- Upright blade that rises 50 mm beside a roller deck and keeps a 500 kg load from rolling off.
- Datum: midway between two cranks, at their axis height; sizes in mm, blade lowered.
- Crank pins: 317.5 either side, radius 25, 12 mm sleeves, turning together from bottom to top; torque 4 N m each side. One crank can be shifted 2 mm either way to tension their chain.
- Fixed guide studs: ±400, at heights −100 and +20; necks 14 across and 7.2 long.
- Roller tops: +145. Raised, the blade must stand at least 40 above them; lowered, stay below.
- Deck sheet: underside +80, with an opening 945 long and 11.5 wide. No gap may show under the raised blade.
- Sensors, 12 mm: at −400, −168.5 (sees it lowered) and −250, +5 (sees it raised).
- Load's push: 430 N outward, at the top edge.
- 400 a year.

Everything here lies in one plane, so the stop is a single laser-cut plate of 6.35 mm S235. That fits the studs' 7.2 mm necks with a little play.

The blade is 940 mm long. Its top moves from +140 to +190, 45 mm above the rollers. It is 115 mm deep, so its raised lower edge stays at +75, hidden under the deck sheet.

Two legs reach down to the studs. Their upright slots are 14.8 mm wide and allow the 50 mm stroke. Level slots take the crank sleeves as they swing 25 mm sideways.

The push bends the legs at the upper studs: 430 x 170 = 73 N m. Between the slots 116 mm of each leg remains, which gives 47 MPa, or 94 if a skewed load leans on one end only.

The legs' feet at −170 cover the lower sensor, and a small tab covers the upper one. The outline is the same on both sides. At 8.3 kg the plate asks 2 N m of the cranks.

The model, in OpenSCAD:

```openscad
// Stop plate. Drawn lowered; its origin lies midway between the cranks.

$fn = 96;

PAD_T = 6.35;
CHAIN_PITCH = 12.7;
STOP_STROKE = 50;
STOP_TOP = 380;
STOP_HALF_L = 470;
STOP_H = 115;
STOP_LEG = [270, 425];
CRANK_Y = 25 * CHAIN_PITCH;
CRANK_Z = 240;
SLEEVE_D = 12;
GUIDE_Y = 400;
GUIDE_Z = [140, 260];
GUIDE_NECK_D = 14;
SLOT_PLAY = 0.8;
LIMIT_Y = 250;
LIMIT_Z = 245;
// an edge trips each sensor this far before dead centre
TRIP = 1.5;
// the range in which one crank is set to tension the chain
SETTING = 4;
// the tab's height
TAB_H = 22;
STOP_FOOT = GUIDE_Z[0] - CRANK_Z - STOP_STROKE - 20;
CRANK_R = STOP_STROKE / 2;
SIDES = [-1, 1];
CORNER_R = 4;

top = STOP_TOP - CRANK_Z;
inner = STOP_LEG[0];
outer = STOP_LEG[1];
under = top - STOP_H;
tab = LIMIT_Y - 12;
edge = LIMIT_Z + TRIP - STOP_STROKE - CRANK_Z;
right = [
    [inner, under],
    [inner, edge],
    [tab, edge],
    [tab, edge - TAB_H],
    [inner, edge - TAB_H],
    [2 * GUIDE_Y - outer, STOP_FOOT],
    [outer, STOP_FOOT],
    [STOP_HALF_L, edge - TAB_H],
    [STOP_HALF_L, top]
];
left = [for (i = [len(right) - 1 : -1 : 0]) [-right[i][0], right[i][1]]];

// Slot along x, its end arcs centred the given length apart
module slot(length, d) {
    hull()
        for (side = SIDES)
            translate([side * length / 2, 0])
                circle(d = d);
}

// Rounds the outer corners, then the inner ones
module rounded(r) {
    offset(r = -r) offset(delta = r)
        offset(r = r) offset(delta = -r)
            children();
}

module outline() {
    difference() {
        rounded(CORNER_R)
            polygon(concat(right, left));
        for (side = SIDES) {
            translate([side * CRANK_Y, -CRANK_R])
                slot(2 * CRANK_R + SETTING + 2, SLEEVE_D + SLOT_PLAY);
            for (z = GUIDE_Z)
                translate([side * GUIDE_Y, z - CRANK_Z - STOP_STROKE / 2])
                    rotate(90)
                        slot(STOP_STROKE, GUIDE_NECK_D + SLOT_PLAY);
        }
    }
}

linear_extrude(height = PAD_T)
    outline();
```
